At each hip the motor's tail carries an angle sensor, which needs a lid. The motor stays visible, so the lid should look like its end. That makes 200 a year.

From the motor housing's end face, with angles seen from the tail:

- Housing: 55 mm across, with M3 threads 5 mm deep on a 40 mm circle at 90, 210 and 330 degrees.
- Sensor board: 47 mm across and 1 thick, lying on the face, with holes over those threads. Nothing else holds it, and it must not shift, because it reads a magnet in the shaft.
- Its lead leaves at 285 degrees into a duct 22 mm wide.
- The covers on either side leave a round of 55.6 mm and end 7 above the face; finish level with them.

Loads are only bumps and wiping cloths.

One set of threads has to hold both the board and the lid, so the lid does the clamping. Three posts, 9 mm across, reach down to 1 mm above the housing and press the board at its holes. The rim stops 0.2 mm short of the housing, so the screws' force goes through the posts and not the rim.

The lid is 55 mm across, like the housing, and 7 high, level with the covers. Its outer edge is rounded 5 mm. The side wall is 2 mm and the top 1.4, which leaves 4.6 mm over the board for the lead. Countersunk M3 × 12 screws lie flush and use all 5 mm of thread.

A gap 22 mm wide in the rim, at 285 degrees, lets the lead into the duct. Printed nylon suits the thin top and the posts, and needs no mould.

The part in OpenSCAD (millimetres):

```openscad
// Motor lid. Over the hip motor's encoder, flush with the can.

$fn = 180;

HIP_CAP = 50;
MOTOR_OD = 55;
CAN_L = 43;
TRIAD = [90, 210, 330];  // three M3, on a circle of 40
ENCODER_TURN = 15;
TRIAD_R = 20;
ENCODER_T = 1;
CAP_WALL = 2;
DUCT_HALF = 11;
LID_WALL = 1.4;
CLEARANCE = 3.4;  // M3
SUNK_HEAD = 2.24;  // ISO 10642, in diameters
eps = 0.01;

r = MOTOR_OD / 2;
top = HIP_CAP - CAN_L;

function polar(radius, degrees) = radius * [cos(degrees), sin(degrees)];

function arc(centre, radius, from, to, steps = $fn / 4) =
    [for (i = [0:steps]) centre + polar(radius, from + (to - from) * i / steps)];

module shell() {
    rotate_extrude()
        polygon(concat(
            [[r - CAP_WALL, 0.2], [r, 0.2]],
            arc([r - 5, top - 5], 5, 0, 90),
            [[0, top], [0, top - LID_WALL]],
            arc([r - CAP_WALL - 3, top - LID_WALL - 3], 3, 90, 0)
        ));
}

// A countersunk clearance hole, from z = 0 up to the top
module cleared(size) {
    sink = SUNK_HEAD * size;
    rotate_extrude()
        polygon([
            [0, 0],
            [CLEARANCE / 2, 0],
            [CLEARANCE / 2, top - (sink - CLEARANCE) / 2],
            [sink / 2, top],
            [sink / 2, top + eps],
            [0, top + eps]
        ]);
}

difference() {
    union() {
        shell();
        for (a = TRIAD)
            translate(concat(polar(TRIAD_R, a), ENCODER_T))
                cylinder(d = 9, h = top - 1 - ENCODER_T);
    }

    for (a = TRIAD)
        translate(polar(TRIAD_R, a))
            cleared(3);

    // the lead's way into the duct
    rotate([0, 0, ENCODER_TURN])
        translate([-DUCT_HALF, -r - 1, 0])
            cube([2 * DUCT_HALF, r + 1 - TRIAD_R, top - 2.5]);
}
```
